- Moves the hook plate of a case latch as a stud is turned, and keeps that plate on the stud.
- Datum: the stud's inner end face, z outward.
- The stud has a 3.6 mm hole, 5.5 mm off its axis and 10.05 mm long. At the outer face the hole widens to 5.6 mm at 90 degrees. Fingers and a folding wing pass over this face, so nothing may stand out of it.
- The hook plate, 1.5 mm thick, slides across the inner end face. Its slot is 5.3 mm wide.
- Room: the floor of the latch's dish is at z = −6.8 mm.
- Load: 240 N sideways from the slot, which also stops the pin at both ends of the turn.
- The joint must never work loose in a truck.
- 2,000 a year.

A screw could shake loose, so the pin is riveted: its end is spread into the stud's countersink and finishes flush. That needs a ductile steel, S235. The pin is turned, slightly longer than its final length to supply the spread metal, and zinc plated before riveting.

- The working part is 5 mm in diameter, with 0.3 mm of play in the slot, and 1.8 mm long, which leaves the 1.5 mm plate free to slide.
- Its shoulder seats on the stud around the 3.6 mm hole, so riveting cannot pinch the plate.
- The head, 8 x 1.2 mm, overlaps the slot by about 1.3 mm on each side. It ends 3 mm below the stud, well clear of the dish.
- The weakest section is the 3.5 mm shank at the shoulder. With the plate's force at most 1.05 mm away, it bends at 240 x 1.05 / 4.2 mm³ = 60 MPa.

The model, in CadQuery:

```python
"""Cam pin. It goes through the stud, and is riveted flush into the countersink."""

import cadquery as cq

T = 1.2
LATCH_T = 1.5
HINGE_T = 2
LATCH_RECESS = (88, 111, -28.5, 15.4, T)
KNUCKLE_R = 2.2
EYE_R = 2.7
STUD_H = 6
STUD_LIFT = 2
RUN = 0.3
CAM_D = 5
CAM_HEAD = (8, 1.2)
CAM_SHANK = 3.5
CAM_SINK = 5.6
CAM_NECK = LATCH_T + RUN
LATCH_FLOOR = T - LATCH_RECESS[3]
HINGE_Z = LATCH_FLOOR + HINGE_T + EYE_R
GUIDE_Z = HINGE_Z + KNUCKLE_R + HINGE_T  # the outer face of the sheet in which the stud turns
JOURNAL_END = GUIDE_Z - HINGE_T - 0.05

STUD_NECK = GUIDE_Z + STUD_LIFT - JOURNAL_END


def cam_pin(length):
    sink_depth = (CAM_SINK - CAM_SHANK) / 2
    return (
        cq.Workplane("XZ")
        .moveTo(0, -CAM_NECK - CAM_HEAD[1])
        .lineTo(CAM_HEAD[0] / 2, -CAM_NECK - CAM_HEAD[1])
        .lineTo(CAM_HEAD[0] / 2, -CAM_NECK)
        .lineTo(CAM_D / 2, -CAM_NECK)
        .lineTo(CAM_D / 2, 0)
        .lineTo(CAM_SHANK / 2, 0)
        .lineTo(CAM_SHANK / 2, length - sink_depth)
        .lineTo(CAM_SINK / 2, length)
        .lineTo(0, length)
        .close()
        .revolve(360, (0, 0, 0), (0, 1, 0))
    )


result = cam_pin(STUD_NECK + STUD_H)
```
